Walkway decks on a pallet line are 1,975 mm long, of 4 mm aluminium tread plate. Two bearers under each deck, 452 mm apart, hold it up and are welded to it. They stand on two steel cross ties, 420 and 1,555 mm from the deck's end, whose tops lie 50 mm below the plate. The ties are 40 mm high and have 6.6 mm holes for screws from below. A lip 4 mm thick closes the deck under each end. A person may put 1,000 N anywhere, even on one bearer at the very end. The yearly need is 320.

The plate is aluminium and must be welded on, so the bearer is aluminium too: 6061-T6 flat bar, 12 × 50 mm, sawn, drilled and tapped. The bar stands on edge and fills the 50 mm between tie and plate.

It is 1,951 mm long, 12 mm short of each end of the deck, which leaves 8 mm behind the lip. The worst load is on the overhang: 1,000 N × 0.408 m = 408 N m. On 5,000 mm³ that is 82 MPa in the plain bar. The screw hole lies right at the tie, where the moment peaks; there the bar alone would see about 130 MPa, and the welded plate brings it below 100.

The 12 mm width leaves 3 mm beside each M6 thread. The threads are 18 mm deep, since aluminium needs a long engagement, and the deck lifts off after four screws.

CAD program (build123d, mm):

```python
"""Long bearer."""

import math
from collections import namedtuple
from build123d import *

PITCH = {3: 0.5, 4: 0.7, 5: 0.8, 6: 1, 8: 1.25, 10: 1.5, 12: 1.75, 16: 2, 20: 2.5, 24: 3}  # ISO 261 coarse
TAP_DRILL = {3: 2.5, 4: 3.3, 5: 4.2, 6: 5, 8: 6.8, 10: 8.5, 12: 10.2, 16: 14, 20: 17.5, 24: 21}
Section = namedtuple("Section", "name kind end legs drive deck")
SECTIONS = [Section("outfeed", "Short", 1635, (235, 1317), 800, 1585), Section("stacking", "Long", -277, (-1852, -525), -1150, -130), Section("magazine", "Long", -2330, (-3790, -2560), -3203, -2110)]
DECK_L = {"Short": 1710, "Long": 1975}
DECK_T = 4
DECK_SKIRT, DECK_SCREW_Y, BEARER_T = 50, 226, 12  # each deck stands on the ties by two bearers: 1000 N anywhere gives under 100 MPa
ADD = Mode.ADD
CUT = Mode.SUBTRACT
ORIGIN = [(0, 0)]


def wrap(*circles):
    """A face whose outline runs anticlockwise from circle to circle (x, y, r); a negative r is a hollow."""
    spans = []
    for (ax, ay, ar), (bx, by, br) in zip(circles, circles[1:] + circles[:1]):
        heading = math.atan2(by - ay, bx - ax) + math.asin((ar - br) / math.hypot(bx - ax, by - ay))
        out = Vector(math.sin(heading), -math.cos(heading))
        spans.append((Vector(ax, ay) + out * ar, Vector(bx, by) + out * br))
    edges = []
    for (a, b), (c, _) in zip(spans, spans[1:] + spans[:1]):
        edges.append(Edge.make_line(a, b))
        if (c - b).length > 1e-6:
            edges.append(Edge.make_tangent_arc(b, b - a, c))
    return Face(Wire(edges))


def outline(*points):
    """A face through corners (x, y), or (x, y, r) where the corner is rounded."""
    if sum(a[0] * b[1] - b[0] * a[1] for a, b in zip(points, points[1:] + points[:1])) < 0:
        points = points[::-1]
    circles = []
    for before, here, after in zip(points[-1:] + points[:-1], points, points[1:] + points[:1]):
        corner, radius = Vector(*here[:2]), here[2] if len(here) > 2 else 0
        back, on = (Vector(*before[:2]) - corner).normalized(), (Vector(*after[:2]) - corner).normalized()
        centre = corner + (back + on) * (radius / abs(on.cross(back).Z)) if radius else corner
        circles.append((centre.X, centre.Y, math.copysign(radius, on.cross(back).Z)))
    return wrap(*circles)


def block(x0, x1, y0, y1, z0, z1, mode=ADD):
    with Locations(((x0 + x1) / 2, (y0 + y1) / 2, (z0 + z1) / 2)):
        Box(abs(x1 - x0), abs(y1 - y0), abs(z1 - z0), mode=mode)


def turned(*profile, at=ORIGIN, on=Plane.XY, mode=ADD):
    """Revolves a profile of (r, z) about Z."""
    with BuildPart() as feature:
        revolve(Plane.XZ * outline(*profile), Axis.Z)
    with Locations(*[on.location * Pos(x, y) for x, y in at]):
        add(feature.part, mode=mode)


def tapped(m, z, depth, at=ORIGIN, on=Plane.XY):
    """Blind tapped holes from the face at z; the depth's sign is their way. The drill goes three pitches further."""
    pilot, end = TAP_DRILL[m] / 2, z + depth + math.copysign(3 * PITCH[m], depth)
    turned((0, z), (m / 2, z), (m / 2, z + depth), (pilot, z + depth), (pilot, end), (0, end), at=at, on=on, mode=CUT)


def deck_screws(kind):
    section = next(s for s in SECTIONS if s.kind == kind)
    return [(x - section.deck, s * DECK_SCREW_Y) for x in ties_of(section) for s in (-1, 1)]


def ties_of(section):
    return (section.deck - DECK_L[section.kind] + 420, section.deck - 420)


kind = "Long"

with BuildPart() as part:
    block(3 * DECK_T - DECK_L[kind], -3 * DECK_T, -BEARER_T / 2, BEARER_T / 2, 0, DECK_SKIRT)
    tapped(6, 0, 18, [(x, 0) for x, _ in deck_screws(kind)[::2]])

result = part.part
```
